Two hinges carry the 7 kg door of a pump cabinet, and each needs a pin that can be drawn out to take the door off.

What the pin joins, from the top down:
- a sleeve on the door, 25 long, 12.7 outside, bore 6.2; the door's sheet touches the sleeve at two sides
- a nylon washer, 1.6 thick, bore 6.4
- a fixed leaf, 3.04 thick, bore 6.2

Further:
- The pin goes in from above and is secured under the leaf by a DIN 6799 clip, size 5, 0.7 thick.
- Sleeve and leaf are powder-coated after welding, about 0.08 thick on each face; the sizes above are bare.
- The door's weight rests on the washers. Sideways each pin takes 57 N.
- The door swings 115° by hand; nobody oils it.
- Indoors, 5 to 30 °C in the room.
- 1200 a year.

Sleeve, washer and leaf stack up to 29.64, and that sets the pin's length. The clip's groove starts 30.5 below the head, which leaves 0.86 of float on bare parts. Powder on the ends of the sleeve and both faces of the leaf takes 0.32 of that, which leaves 0.54, and 0.1 more because the clip is thinner than its groove. A leaf 0.2 over its gauge, which rolling tolerance allows, still lets the clip in. With the groove at 30, coated parts would leave only 0.04 and the same 0.1, and such a leaf would keep the clip out. The shank is 34.5 long. The groove is 0.8 wide for the 0.7 clip and 5 in diameter. Another 3.2 of shank below it backs the clip up.

The shank is 6, for 0.2 of play in both bores. Powder inside them would leave only 0.04, so the designers of door and cabinet are asked to have both bores plugged for coating, which keeps them at 6.2. It bends most between leaf and sleeve: 57 N × 3.1 mm ÷ 21 mm³ = 8 MPa, so strength doesn't decide the diameter.

The head is 9 across and 2 high. It overlaps the bore by 1.4 all round and stays inside the 12.7 sleeve, clear of the door's sheet. A 0.6 chamfer on the tip finds the way through three loose parts.

The pin is turned from 303 stainless, which cuts cleanly, and passivated. It needs no coating, which would eat into the play and wear off in a dry hinge.

The model, in build123d:

```python
"""Cabinet hinge pin."""

from build123d import *

HINGE_PIN, HINGE_PIN_LENGTH, PIN_HEAD, PIN_GROOVE, PIN_GROOVE_END = 6, 34.5, 9, -30.5, -31.3


def turned(profile, plane=Plane.XY, mode=Mode.ADD):
    """A profile of (radius, height) points, revolved about the plane's z. A third number chamfers that corner."""
    with BuildSketch(Plane(plane.origin, plane.x_dir, -plane.y_dir)) as half:
        Polygon(*[point[:2] for point in profile], align=None)
        for r, z, size in (point for point in profile if len(point) == 3):
            chamfer(half.vertices().sort_by_distance((r, z, 0))[0], size)
    revolve(half.sketch, Axis(plane.origin, plane.z_dir), mode=mode)


r, head, groove, tip = HINGE_PIN / 2, PIN_HEAD / 2, (HINGE_PIN - 1) / 2, -HINGE_PIN_LENGTH
with BuildPart() as pin:
    turned([(0, 2), (head, 2, 0.5), (head, 0), (r, 0), (r, PIN_GROOVE), (groove, PIN_GROOVE), (groove, PIN_GROOVE_END), (r, PIN_GROOVE_END), (r, tip, 0.6), (0, tip)])

result = pin.part
```
